- Rib at the inboard end of a drone's aileron. It holds one end of the hinge rod and closes the wing's section beside the aileron.
- Datum: hinge line, with the rib square to it.
- Skins: NACA 3412, chord 291 mm, leading edge 241 mm ahead of the hinge; the hinge lies 4.1 mm above the chord plane. Skins are 1 mm thick and bonded on.
- Spar: 25 × 15 mm tube, centre 139 mm ahead and 1.4 mm up. The rib slides along it.
- Cable conduit: 12 mm, centre 68 mm ahead and 3.9 mm up. Spar and conduit pass the rib 2.5° off square.
- Hinge rod: 3 mm, bonded here; at most 10 N.
- Liquid foam, poured on one side after closing, must reach the other side.
- 200 a year.

With 10 N on a 3 mm rod, the rib needs area for glue rather than strength. Birch ply, 3 mm thick, is light and bonds well to skins, spar and foam. The rod presses on it with about 1 MPa. Laser cutting makes outline and holes in one pass.

The outline follows the inside of the skins with 0.15 mm left for glue. It starts 3 mm behind the leading edge and runs on to 36 mm behind the hinge, so that it closes the open end of the wing beside the aileron, all but the last 14 mm before the trailing edge. A bead of glue seals those before the foam is poured.

Spar and conduit holes have a few tenths of play for sliding on; the rod's hole is 3.1 mm. Between spar and conduit lies a 40 × 9 mm slot. Foam flows through it and locks the rib from both sides. It leaves nearly 4 mm of ply to the spar's hole and 8 mm to the conduit's.

The part in build123d (millimetres):

```python
"""Inner hinge rib."""

import math
from functools import cache
from build123d import *

GLUE = 0.15  # bond line between a shell and what lies in it
RIM = 0.09  # a shell half ends so far from its parting plane
PLY = 3
SPAN, CENTRE_HALF, CHORD = 4120, 895, 300
SKIN, SKIN_EDGE = 1, 0.75  # and where it is drawn round the trailing edge and the tip
WING_FOIL = (0.114, 0.03, SKIN, SKIN_EDGE)  # thickness and camber of the room inside the skins: NACA 3412 outside
PANEL = SPAN / 2 - CENTRE_HALF
TAPER = 0.044  # of the trailing edge, along the aileron
PLANFORM = [(0, 0, CHORD), (140, 3, CHORD - 140 * TAPER), (305, 10, CHORD - 305 * TAPER), (605, 27, CHORD - 605 * TAPER), (860, 50, CHORD - 860 * TAPER),
            (960, 71, 256), (1055, 101, 247), (1105, 127, 241), (1145, 163, 236), (PANEL, 194, 232)]  # from the panel's root: leading edge, trailing edge
BOX = 25
SPAR_Y = 105
OUTER_SPAR_H = 15
OUTER_SPAR_WALL = 1.5
OUTER_SPAR_Z = 5.5
WING_PLUG = (176, 8)
CONDUIT = (12, 11)
CORE_NOSE = 3
SURFACE_CHORD = 50
AILERON_S = 140
AILERON_L = 720
AILERON_Z = 4.1
METAL_RIB = 3
SERVO_BAY, HINGE_RIB_TAIL = (305, 385), 36  # along and behind the hinge line: ribs that keep the foam from servo and aileron
HINGE_ROD = 3
PUSHROD = 65
HORN_X = 10
SERVO_X = (-28, 8)
SERVO_W = 15
SERVO_EARS = (-31.5, 11.5)
AILERON_SERVO_Z = 3
AILERON = Pos(AILERON_S, CHORD - AILERON_S * TAPER - SURFACE_CHORD, AILERON_Z) * Rot(0, 0, -math.degrees(math.atan(TAPER)))  # hinge line, in the panel
AILERON_SERVO_X = AILERON_L / 2 - HORN_X


def curve(table, x):
    """The table's other columns at x, on smooth curves that never overshoot; straight on beyond its ends."""
    steps = [b[0] - a[0] for a, b in zip(table, table[1:])]
    k = min(max(sum(row[0] <= x for row in table) - 1, 0), len(steps) - 1)
    t, out = (x - table[k][0]) / steps[k], []
    for c in range(1, len(table[0])):
        rates = [(b[c] - a[c]) / h for a, b, h in zip(table, table[1:], steps)]
        inner = [3 * (g + h) / ((2 * h + g) / p + (h + 2 * g) / q) if p * q > 0 else 0 for p, q, g, h in zip(rates, rates[1:], steps, steps[1:])]
        slopes = [1.5 * rates[0] - inner[0] / 2, *inner, 1.5 * rates[-1] - inner[-1] / 2]
        a, b, p, q = table[k][c], table[k + 1][c], slopes[k] * steps[k], slopes[k + 1] * steps[k]
        out.append(a + p * t if t < 0 else b + q * (t - 1) if t > 1 else (1 + 2 * t) * (1 - t) ** 2 * a + t * (1 - t) ** 2 * p + t * t * (3 - 2 * t) * b + t * t * (t - 1) * q)
    return out


def naca(f):
    """Half the thickness of a NACA four-digit section, in thicknesses, at the share f of its chord."""
    return 5 * (0.2969 * f ** 0.5 - 0.126 * f - 0.3516 * f ** 2 + 0.2843 * f ** 3 - 0.1036 * f ** 4)


def room(foil, lead, trail, y, side):
    """How far the room inside a wing reaches above (1) or below (-1) its chord plane at y."""
    thickness, camber, skin, edge = foil
    length = trail - lead - skin - edge
    f = min(max((y - lead - skin) / length, 0), 1)
    return RIM + length * (thickness * naca(f) + side * camber * (1 - ((f - 0.4) / (0.4 if f < 0.4 else 0.6)) ** 2))


def rib_face(reach, first, last):
    """A rib's outline from first to last; reach(u, side) gives the room above and below."""
    edges = []
    for side in (1, -1):
        along = [first + (last - first) * (k / 16) ** 1.7 for k in range(17)]
        edges.append(Edge.make_spline([Vector(u, side * (reach(u, side) - GLUE * math.hypot(1, reach(u + 0.5, side) - reach(u - 0.5, side)))) for u in along]))
    upper, lower = edges
    return Face(Wire([upper, Edge.make_line(upper @ 1, lower @ 1), lower, Edge.make_line(lower @ 0, upper @ 0)]))


def panel_room(x, u, side):
    """The room in an outer panel, x along the aileron's hinge line and u behind it, from that line's height."""
    p = (AILERON * Pos(x, u, 0)).position
    return room(WING_FOIL, *curve(PLANFORM, p.X), p.Y, side) - side * AILERON_Z


def spar_hole(at, width, height):
    with Locations(at):
        RectangleRounded(width + 0.2, height + 0.2, OUTER_SPAR_WALL, mode=Mode.SUBTRACT)


CONDUIT_HOLE = CONDUIT[0] + 0.2


def servo_window(y, z):
    """Notch and tapped holes for a wing servo whose output lies at y, z; it drops out below."""
    with Locations((y + sum(SERVO_X) / 2, z + SERVO_W / 2 + 0.2)):
        Rectangle(SERVO_X[1] - SERVO_X[0] + 0.4, 2 * SERVO_W, align=(Align.CENTER, Align.MAX), mode=Mode.SUBTRACT)
    with Locations(*[(y + x, z) for x in SERVO_EARS]):
        Circle(1.5, mode=Mode.SUBTRACT)


WEB_Y = -10  # the web that closes the aileron's cove
PANEL_RIBS = {"inner hinge": -PLY / 2, "middle": SERVO_BAY[0], "servo": AILERON_SERVO_X - METAL_RIB / 2, "outer": SERVO_BAY[1], "outer hinge": AILERON_L + PLY / 2}
FOAM_SLOT = (40, 9)


def on_panel_rib(kind, y, z):
    """Where a line along the panel passes a rib, from the hinge line."""
    return (y - (AILERON * Pos(PANEL_RIBS[kind], 0, 0)).position.Y) * math.hypot(1, TAPER), z - AILERON_Z


def foam_slot(kind, gap=0.0):
    with BuildSketch() as slot:
        with Locations(on_panel_rib(kind, SPAR_Y + BOX / 2 + 4 + FOAM_SLOT[0] / 2, OUTER_SPAR_Z)):
            SlotOverall(*(size - 2 * gap for size in FOAM_SLOT))
    return slot.sketch


@cache
def make_panel_rib(kind):
    """A rib square to the aileron's hinge line, which is its origin."""
    x, thick = PANEL_RIBS[kind], METAL_RIB if kind == "servo" else PLY
    nose = on_panel_rib(kind, curve(PLANFORM, (AILERON * Pos(x, 0, 0)).position.X)[0] + CORE_NOSE, 0)[0]
    with BuildPart() as rib:
        with BuildSketch():
            add(rib_face(lambda u, side: min(panel_room(x + s * thick / 2, u, side) for s in (-1, 1)), nose, HINGE_RIB_TAIL if "hinge" in kind else WEB_Y - PLY / 2))
            spar_hole(on_panel_rib(kind, SPAR_Y, OUTER_SPAR_Z), BOX + 0.2, OUTER_SPAR_H)
            if kind == "servo":
                servo_window(-PUSHROD, AILERON_SERVO_Z)
                with Locations(on_panel_rib(kind, SPAR_Y - 48, OUTER_SPAR_Z)):
                    SlotOverall(56, 15, mode=Mode.SUBTRACT)
            if x < AILERON_SERVO_X - METAL_RIB:
                with Locations(on_panel_rib(kind, *WING_PLUG)):
                    Circle(CONDUIT_HOLE / 2 + 0.1, mode=Mode.SUBTRACT)
            if "hinge" in kind:
                add(foam_slot(kind), mode=Mode.SUBTRACT)
                Circle((HINGE_ROD + 0.1) / 2, mode=Mode.SUBTRACT)
        extrude(amount=thick / 2, both=True)
    return rib.part


result = make_panel_rib('inner hinge')
```
